The stator core of a six-pole servomotor is built from these sheets, and its painted edges are the motor's outside. It runs at 150 Hz.

Interfaces, mm from the axis:
- Rotor 95.8 across; running gap 0.5 to 0.7.
- Winding: 36 coil sides with up to 55 mm² of copper each, in wires up to 0.95, drawn in from the bore. A 0.25 liner lies round each, and copper may fill half of what is left.
- End shields: 192 across flats, corner reliefs with walls at 64. A 2 mm O-ring, in a groove 2.5 wide, seals on a line 3.3 inside this edge.
- Four guide rods of 8.5, and after them four M8 tie screws, at (85, -43) and every quarter turn from there; a 3 mm pin at (88.5, 30).
- Two 2 mm square bars, welded flush into the middle of two opposite sides.
- The rotor's sheets, 88.6 across, use the same steel.

The stack is 50 long and must have parallel ends. 600,000 sheets a year.

At 600,000 a year this is work for a progressive die. I take 0.5 mm M400-50A, so 100 sheets make the stack. The 97 bore leaves a gap of 0.6, and the 88.6 rotor sheet comes out of its waste.

The 36 slots leave parallel teeth of 5 mm, so the iron is equally wide from tip to root. Each slot keeps about 123 mm² inside its liner, and 55 mm² of copper fills 45%. The mouth is 2.2 wide, enough for the wires to pass. The slots end in a round bottom 74.7 from the axis.

Holes outside the yoke take out idle iron. They leave about 10 mm behind the slots and stop at least 1.4 mm short of the O-ring's groove. Rod, pin and lightening holes repeat every quarter turn and the bar grooves every half turn. Every second sheet can therefore be turned by a half, which cancels the strip's uneven thickness.

CAD program (build123d, mm):

```python
"""Stator lamination. Every second sheet may lie turned by a half, so that the strip's crown cancels and the stack's ends are parallel."""

import math
from build123d import *

FRAME = 192
HALF = FRAME / 2
RELIEF_AT, RELIEF_R = 64, 12  # corner reliefs for the mounting bolts: their walls from the axis, their root
STACK_EDGE_R = 3
TIE_AT = (85, -43)
TIE_HOLE = 8.6  # a close fit on the guide rods of 8.5 that bring the stack over the magnets
DOWEL_AT = (88.5, 30)
DOWEL_D = 3
EAR_HOLES = [((80.5, 48.5), 18), ((85, -31), 9), ((85.5, -54), 8)]  # place and diameter: they lighten the iron outside the yoke
SHEET = 0.5
BAR = 2
BAR_PLAY = 0.1
SLOTS = 36
BORE_D = 97
SLOT_ANGLE = 360 / SLOTS
TOOTH, SLOT_MOUTH, SLOT_START, SLOT_CENTRE = 5, 2.2, 50.3, 71  # SLOT_CENTRE: of the round bottom


def polar(radius, angle):
    return radius * math.cos(math.radians(angle)), radius * math.sin(math.radians(angle))


def four(point):
    """A point, and its copies a quarter turn apart."""
    x, y = point[:2]
    return [(x, y, *point[2:]), (-y, x, *point[2:]), (-x, -y, *point[2:]), (y, -x, *point[2:])]


def all_round(corners):
    """The corners of one quadrant, repeated round the axis."""
    return [four(corner)[k] for k in range(4) for corner in corners]


def outline(corners):
    """A closed figure through (x, y) or (x, y, corner radius), anticlockwise."""
    with BuildSketch() as figure:
        with BuildLine():
            Polyline([c[:2] for c in corners], close=True)
        make_face()
        for radius in {c[2] for c in corners if len(c) > 2}:
            spots = [Vector(c[:2]) for c in corners if c[2:] == (radius,)]
            fillet(figure.vertices().filter_by(lambda v: any((Vector(v) - s).length < 1e-4 for s in spots)), radius)
    return figure.sketch


def frame(edge_r, inset=0.0):
    """The square frame with its corner reliefs, or a line that follows it further in."""
    flat, wall = HALF - inset, RELIEF_AT - inset
    return outline(all_round([(flat, wall, edge_r), (wall, wall, RELIEF_R + inset), (wall, flat, edge_r)]))


def slot_half_width(x, inset=0.0):
    """The teeth are parallel, so the slot opens outward by the slot angle."""
    half = math.radians(SLOT_ANGLE / 2)
    return (x * math.sin(half) - TOOTH / 2 - inset) / math.cos(half)


SLOT_BOTTOM_R = slot_half_width(SLOT_CENTRE) * math.cos(math.radians(SLOT_ANGLE / 2))


def bullet(start, start_half, end, end_half, tip):
    """A figure along x with a flat start and a round end."""
    with BuildSketch() as figure:
        with BuildLine():
            Polyline((end, end_half), (start, start_half), (start, -start_half), (end, -end_half))
            ThreePointArc((end, -end_half), (tip, 0), (end, end_half))
        make_face()
    return figure.sketch


def slot_figure(start, inset=0.0):
    """The slot along x, from x = start to its round bottom."""
    r = SLOT_BOTTOM_R - inset
    x, y = polar(r, 90 + SLOT_ANGLE / 2)
    return bullet(start, slot_half_width(start, inset), SLOT_CENTRE + x, y, SLOT_CENTRE + r)


def stack_outline():
    with BuildSketch() as figure:
        add(frame(STACK_EDGE_R))
        with Locations((HALF, 0), (-HALF, 0)):
            Rectangle(2 * BAR, BAR + BAR_PLAY, mode=Mode.SUBTRACT)
    return figure.sketch


SHEET_HOLES = [(p, d) for place, d in [(TIE_AT, TIE_HOLE), (DOWEL_AT, DOWEL_D), *EAR_HOLES] for p in four(place)]


def bore_and_slots():
    with BuildSketch() as figure:
        Circle(BORE_D / 2)
        with PolarLocations(0, SLOTS, SLOT_ANGLE / 2):
            add(slot_figure(SLOT_START))
        with PolarLocations(BORE_D / 2, SLOTS, SLOT_ANGLE / 2):
            Rectangle(2 * (SLOT_START + 1 - BORE_D / 2), SLOT_MOUTH)
    return figure.sketch


with BuildPart() as sheet:
    with BuildSketch():
        add(stack_outline())
        add(bore_and_slots(), mode=Mode.SUBTRACT)
        for place, d in SHEET_HOLES:
            with Locations(place):
                Circle(d / 2, mode=Mode.SUBTRACT)
    extrude(amount=SHEET)

result = sheet.part
```
